The two blades of a drone's folding propeller turn on shoulder screws, 22 mm either side of the rotor axis. A plate below the blades is already settled. Design the piece above them, which holds the upper ends of both screws and presses on the blade roots.

The screws' shoulders are 4.96 mm across and 12 mm long. From the lower plate upward they carry 0.5 mm nylon, the 6 mm thick blade root, 0.5 mm nylon, your piece, and a 15 mm wave washer that pushes down with 120 N at 0.8 mm height. The shoulder must still enter the lower plate by at least 1 mm. The nylon washers are 22 mm across and need backing over their whole face.

At top speed each blade pulls outward with 3.2 kN; 1.45 kN of that reaches your piece at each screw, in opposite directions. It spins at 7,300 rpm in spray, so balance and corrosion count. 12,000 a year.

Two equal and opposite pulls want a flat tie, the same on both sides of the axis so that it balances. I cut it by laser from 3 mm 6061-T6 and anodise it. At this thickness the shoulder still enters the lower plate by 1.2 mm.

The ends are round, 22 mm across, and back the nylon washers fully. The middle widens to 24 mm round a 14 mm central hole. The weakest section is beside that hole: (24 - 14) x 3 = 30 mm², so 1,450 / 30 = 48 MPa. Across a screw hole it is 1,450 / ((22 - 5) x 3) = 28 MPa. Both are far below the yield of about 270.

The screw holes are what matters. Laser edges are too rough and too tapered to share load with a shoulder, so the holes are drilled and reamed to 5 mm. That leaves 0.04 mm of play, and the hole's wall bears 1,450 / 15 = 97 MPa.

The model, in CadQuery:

```python
"""Blade clamp."""

import math
import cadquery as cq

BLADE_PIVOT = 22
CLAMP_T = 3
PAD_D = 22
SHOULDER_D = 5

SIDES = (1, -1)
BLADE_PIVOTS = [(s * BLADE_PIVOT, 0) for s in SIDES]


def blade_plate(waist):
    """The outline of both propeller plates: round ends about the pivots, and a wider middle."""
    end = PAD_D / 2
    lean = math.asin((waist - end) / BLADE_PIVOT)
    end_x, end_y = BLADE_PIVOT + end * math.sin(lean), end * math.cos(lean)
    waist_x, waist_y = waist * math.sin(lean), waist * math.cos(lean)
    return (
        cq.Workplane("XY")
        .moveTo(-waist_x, waist_y)
        .threePointArc((0, waist), (waist_x, waist_y))
        .lineTo(end_x, end_y)
        .threePointArc((BLADE_PIVOT + end, 0), (end_x, -end_y))
        .lineTo(waist_x, -waist_y)
        .threePointArc((0, -waist), (-waist_x, -waist_y))
        .lineTo(-end_x, -end_y)
        .threePointArc((-BLADE_PIVOT - end, 0), (-end_x, end_y))
        .close()
    )


clamp = (
    blade_plate(12)
    .extrude(CLAMP_T)
    .faces(">Z")
    .workplane(origin=(0, 0, CLAMP_T))
    .hole(14)
    .pushPoints(BLADE_PIVOTS)
    .hole(SHOULDER_D)
)

result = clamp
```
